Wanted, 200 a year: the toothed wheel that turns the tool shaft of a robot. It stands on a rotating spline nut. Datum: the nut's upper end face, z up; mm.
- Nut: 43.5 outside diameter, six M4 threads on a 36 circle, 9 deep. A 20 mm shaft slides through.
- Belt: HTD 5M, 15 wide, from z 5 to 20, dropped on from above. The motor's wheel has 20 teeth and must turn twice as fast; its only flange lies above the belt.
- Peak torque 10 N m, in both directions, up to 333 rpm.
- Below, six fixed screw heads, 7 across on a 64 circle, reach up to z -6.
- A housing with a 69 mm bore is lowered over the wheel. Another wheel turns above z 25.
- Dry, no lubrication on the belt.

Half the speed of the motor's wheel means 40 teeth, 62.5 mm across the tips. At the 31.8 mm pitch radius, 10 N m pulls the belt with 314 N. Aluminium 6061-T6 carries that easily. I turn the blank and mill the teeth.

Only the lower end has a flange, 66.5 mm across. The belt drops on from above and cannot slip off below, while the motor's flange keeps it from climbing. The flange clears the housing's bore by 1.2 mm all round. The teeth are 18 mm long for the 15 mm belt.

A recess 3 mm deep fits over the nut's outside and centres the wheel. The hub round it is 52 mm, inside the ring of fixed screw heads. Six M4 screws sit in counterbores 8.5 mm deep, so nothing stands up toward the wheel above. The 22 mm bore leaves 1 mm round the shaft.

CAD program (build123d, mm):

```python
"""Spline pulley. It stands on its nut, so its flange is next to the hub."""

import math
from collections import namedtuple
from build123d import *

CLEARANCE = {3: 3.4, 4: 4.5, 5: 5.5, 6: 6.6, 8: 9}
COUNTERBORE = {3: 6, 4: 8, 5: 10, 6: 11, 8: 14}
LEAD_IN = 0.5


def polar(radius, angle):
    return radius * math.cos(math.radians(angle)), radius * math.sin(math.radians(angle))


def bolt_circle(d, count, start=0):
    return [polar(d / 2, start + 360 * k / count) for k in range(count)]


def on_top(points, z):
    """Places on a face that looks up."""
    return [Pos(x, y, z) for x, y in points]


GEARBOX_SHAFT = 12
Key = namedtuple("Key", "shaft w length depth at")  # DIN 6885 A; at: its middle, from the motor's flange
GEARBOX_KEY = Key(GEARBOX_SHAFT, 4, 16, 2.5, 15)
NUT_HUB = 43.5
HUB_HOLES = bolt_circle(36, 6)
SPLINE_SEAT = -17
SPLINE_SPAN = (-47, 16)
BELT_PITCH = 5
BELT_LAND = 0.572
TOOTH_DEPTH, TOOTH_R, TOOTH_FLANK = 2.16, 1.5, 20
Belt = namedtuple("Belt", "teeth width motor nut face standoff key hub")  # key and hub: of the motor's pulley
ROLL_BELT = Belt(80, 15, 20, 40, 17, 25, GEARBOX_KEY, 0)
WHEEL_HUB, WHEEL_BORE, WHEEL_RECESS, WHEEL_FLANGE, WHEEL_LIP, WHEEL_GRIP = 52, 22, 3, 2, 2, 13  # on the nuts
ROLL_LEVEL = 11.5


def pitch_radius(teeth):
    return teeth * BELT_PITCH / (2 * math.pi)


def tip_radius(teeth):
    return pitch_radius(teeth) - BELT_LAND


def half_section(*points):
    """A sketch of (radius, z) points, to revolve about z."""
    with BuildSketch(Plane.XZ) as section:
        Polygon(*points, align=None)
    return section.sketch


def tooth_gaps(teeth):
    """The grooves of an HTD 5M pulley; the first lies on x."""
    root = tip_radius(teeth) - TOOTH_DEPTH + TOOTH_R
    touch, out = Vector(root, 0) + Vector(polar(TOOTH_R, 90 + TOOTH_FLANK)), Vector(polar(2 * TOOTH_R, TOOTH_FLANK))
    with BuildSketch() as gap:
        with BuildLine():
            arc = ThreePointArc(touch, (root - TOOTH_R, 0), (touch.X, -touch.Y))
            Polyline(arc @ 1, (touch.X + out.X, -touch.Y - out.Y), touch + out, arc @ 0)
        make_face()
    with BuildSketch() as gaps:
        with PolarLocations(0, teeth):
            add(gap.sketch)
    return gaps.sketch


ROLL_WHEEL_H = ROLL_LEVEL + ROLL_BELT.face / 2 + 0.5 - (SPLINE_SEAT + SPLINE_SPAN[1])  # from the nut's end face


def nut_pulley(belt, shoulder, hub, rim):
    """It seats on the nut's end face at z = 0, and its teeth begin at shoulder; rim: its section, onward from the hub."""
    recess, end = NUT_HUB / 2, rim[-1][1]
    with BuildPart() as pulley:
        revolve(half_section(
            (WHEEL_BORE / 2, 0), (recess, 0), (recess, LEAD_IN - WHEEL_RECESS), (recess + LEAD_IN, -WHEEL_RECESS), (hub / 2, -WHEEL_RECESS), (hub / 2, rim[0][1]),
            *rim, (WHEEL_BORE / 2, end)), axis=Axis.Z)
        with BuildSketch(Plane.XY.offset(shoulder)):
            add(tooth_gaps(belt.nut))
        extrude(amount=belt.face + 1, dir=(0, 0, 1), mode=Mode.SUBTRACT)
        with Locations(*on_top(HUB_HOLES, end)):
            CounterBoreHole(CLEARANCE[4] / 2, COUNTERBORE[4] / 2, end - WHEEL_GRIP)
    return pulley.part


tip, shoulder, end = tip_radius(ROLL_BELT.nut), ROLL_WHEEL_H - ROLL_BELT.face - 1, ROLL_WHEEL_H

result = nut_pulley(ROLL_BELT, shoulder, WHEEL_HUB, [
    (tip + WHEEL_LIP, shoulder - WHEEL_FLANGE), (tip + WHEEL_LIP, shoulder), (tip, shoulder), (tip, end - LEAD_IN), (tip - LEAD_IN, end)])
```
